The belt of a linear axis is tensioned by moving its idler, and this part carries the idler and is then locked. Taking the idler's axis as datum, the idler is 32 mm long with a 1 mm shim at each side, 43 mm across its flanges, on a 10 mm axle. The part slides on a seat 11 mm below the axis, between lips 59.06 mm apart. M5 threads for locking lie in that seat 45 and 65 mm behind the axis, 23.5 mm to each side. An M6 x 40 screw at axis height pulls from behind, its head bearing at 95 mm on an end plate whose inner face is at 89.5 mm. The belt pulls with up to 1.3 kN, and at least 5 mm of take-up is wanted. Make 600 a year.

This is a milled block of 6061-T6, 84 mm long, 59 wide and 22 high, so the axle lies at mid-height. A gap of 34.3 mm takes idler and shims with 0.3 mm to spare. Its root lies 25.5 mm behind the axis, 4 mm clear of the flanges. The axle's holes are reamed through both arms in one pass, because an axle askew would steer the belt sideways.

Two slots, 5.5 mm wide and 41.5 long, each take two lock screws and let the fork move back by more than the 5 mm asked. With 5 kN in each screw and a friction of 0.15 they hold 3 kN, more than twice the belt's pull.

The tension screw is turned again and again, which wears an aluminium thread. The rear face is therefore tapped M10 x 1.25 for a steel insert. Behind it a 6.6 mm hole brings the depth to 34 mm, so the screw, 17 mm in at the start, doesn't bottom over that travel.

The model, in build123d:

```python
"""Idler fork."""

import math
from build123d import *

PITCH = {3: 0.5, 4: 0.7, 5: 0.8, 6: 1, 8: 1.25}
CLEAR = {3: 3.4, 4: 4.5, 5: 5.5, 6: 6.6}
WEB_Y = 23.5
BEARING_6000 = (10, 26, 8)
FORK_TIP, FORK_ROOT, FORK_END, FORK_W, FORK_H, FORK_GAP = -12, 25.5, 72, 59, 22, 34.3
FORK_R = 3
FORK_SLOT = (28, 69.5)
INSERT_D, INSERT_PITCH, INSERT_L, TENSION_ROOM = 10, 1.25, 12, 34
SIDES = (-1, 1)
LOW = (Align.CENTER, Align.CENTER, Align.MIN)
BACK = (-1, 0, 0)
NEAR = (0, -1, 0)


def outline(points, mode=Mode.ADD):
    """Adds to the open sketch the face within points (u, v) or (u, v, corner radius)."""
    face = Face(Wire.make_polygon([p[:2] for p in points]))
    for radius in sorted({p[2] for p in points if len(p) > 2}):
        corners = [p[:2] for p in points if p[2:] == (radius,)]
        face = face.fillet_2d(radius, [v for v in face.vertices() if any(math.dist(c, (v.X, v.Y)) < 1e-6 for c in corners)])
    add(face, mode=mode)


def holes(points, way, *steps, lead_in=0):
    """Cuts holes that enter the open part at points and run along way; each step is (diameter, depth)."""
    with Locations(*[Plane(p, z_dir=way) for p in points]):
        for d, depth in steps:
            Cylinder(d / 2, depth, align=LOW, mode=Mode.SUBTRACT)
        if lead_in:
            Cone(steps[0][0] / 2 + lead_in, steps[0][0] / 2, lead_in, align=LOW, mode=Mode.SUBTRACT)


def tapped(d, depth, pitch=None):
    """The steps of a blind tapped hole: the thread, and the core hole under it."""
    pitch = pitch or PITCH[d]
    return (d, depth), (round(d - pitch, 2), round(depth + 2.5 * pitch, 1))


def mirrored(half):
    """A whole outline (x, y) from its half on the far side."""
    return half + [(p[0], -p[1], *p[2:]) for p in reversed(half)]


def fork_outline():
    return mirrored([(FORK_END, FORK_W / 2), (FORK_TIP, FORK_W / 2), (FORK_TIP, FORK_GAP / 2), (FORK_ROOT, FORK_GAP / 2, FORK_R)])


with BuildPart() as fork:
    with BuildSketch():
        outline(fork_outline())
        with Locations(*[(sum(FORK_SLOT) / 2, s * WEB_Y) for s in SIDES]):
            SlotOverall(FORK_SLOT[1] - FORK_SLOT[0], CLEAR[5], mode=Mode.SUBTRACT)
    extrude(amount=FORK_H / 2, both=True)
    holes([(0, FORK_W / 2, 0)], NEAR, (BEARING_6000[0], FORK_W), lead_in=0.3)
    holes([(FORK_END, 0, 0)], BACK, *tapped(INSERT_D, INSERT_L + 2, INSERT_PITCH), (CLEAR[6], TENSION_ROOM))

result = fork.part
```
